A worm wheel and its slewing ring turn in grease in front of a fixed plate. This part is the wall round them. Positions are from their common axis and forward from the plate's face.

- The ring is 295 mm across and reaches 31 mm forward. The wheel is 294 mm across, from 42 to 82 mm.
- A round front cover, 312 mm across, has its back at 105 mm. The wall is welded to it.
- At the top the worm's housing closes the case. Its underside lies 105 mm above the axis, 135 mm to each side.
- Fitters must see the ring's front seal and the wheel's teeth from the left without removing the case. A screwed lid will close that opening.
- Two 8 mm grease pipes leave the ring 13.5 mm from the plate, 30° below level on each side.
- It keeps grease in and dust out. Two a year.

The wall only has to contain grease, so 3 mm S235 is enough. I laser-cut a strip with its window, roll it to 312 mm outside, flush with the front cover, and drill it. Inside it leaves 5.5 mm round the ring.

It spans the full 105 mm from plate to cover. The arc is 263°; the 97° gap at the top lets its ends stop just under the worm's housing.

The window on the left spans 36° and runs from 20 to 88 mm, so it shows the ring's front edge and the wheel's whole width. As the wheel turns, every tooth passes it. Two M5 threads, 22° either side of the window's middle, hold the lid.

Two 10 mm holes pass the grease pipes with 1 mm all round.

Oil-resistant silicone sealant makes the wall tight when the case is fitted. Without it, grease would get out and dust in: each end stops 1.6 mm below the housing, which leaves a slot 105 mm long, and the pipes' holes are open by their 1 mm. The fitter wipes the faces free of grease and sets the wall's rear edge on the plate in a bead of sealant. Once the pipes are screwed in, he or she fills both slots and both holes from outside.

CAD program (CadQuery, mm):

```python
"""Gear band. The slewing ring's seal and every tooth of the wheel pass its window.
Sealant closes its ends, its rear edge and the grease pipes' holes when it is fitted.

z runs forward from the plate's face, x to the left and y up.
"""

import cadquery as cq

SLEW_SEAT = (295.05, 4)
HOUSING_D = 105
CASE_R, CASE_T, CASE_OPEN = 156, 3, 48.5
CASE_WINDOW, CASE_LID, CASE_LID_SCREW = (18, 20, 88), (26, 10, 98), 22  # on the left: half angle, from and to above the plate; the screws' angle
GREASE_ANGLES = (210, 330)
GREASE_HOLE = 10
SIDES = (1, -1)  # above and below the window's middle

SLEW_B = 35  # width


def radial(angle, z, d):
    """A rod through the band that points away from the z axis."""
    return (
        cq.Workplane("YZ", origin=(CASE_R - 2 * CASE_T, 0, z))
        .circle(d / 2)
        .extrude(3 * CASE_T)
        .rotate((0, 0, 0), (0, 0, 1), angle)
    )


def rolled(inside, outside, middle, half_angle, z0, z1):
    """A part of a tube about z."""
    return (
        cq.Workplane("XZ")
        .moveTo((inside + outside) / 2, (z0 + z1) / 2)
        .rect(outside - inside, z1 - z0)
        .revolve(2 * half_angle, (0, 0), (0, 1))
        .rotate((0, 0, 0), (0, 0, 1), middle - half_angle)
    )


band = rolled(CASE_R - CASE_T, CASE_R, 270, 180 - CASE_OPEN, 0, HOUSING_D)
band = band.cut(rolled(CASE_R - 2 * CASE_T, CASE_R + CASE_T, 0, *CASE_WINDOW))
for s in SIDES:
    band = band.cut(radial(s * CASE_LID_SCREW, sum(CASE_LID[1:]) / 2, 5))  # M5
for angle in GREASE_ANGLES:
    band = band.cut(radial(angle, SLEW_B / 2 - SLEW_SEAT[1], GREASE_HOLE))

result = band
```
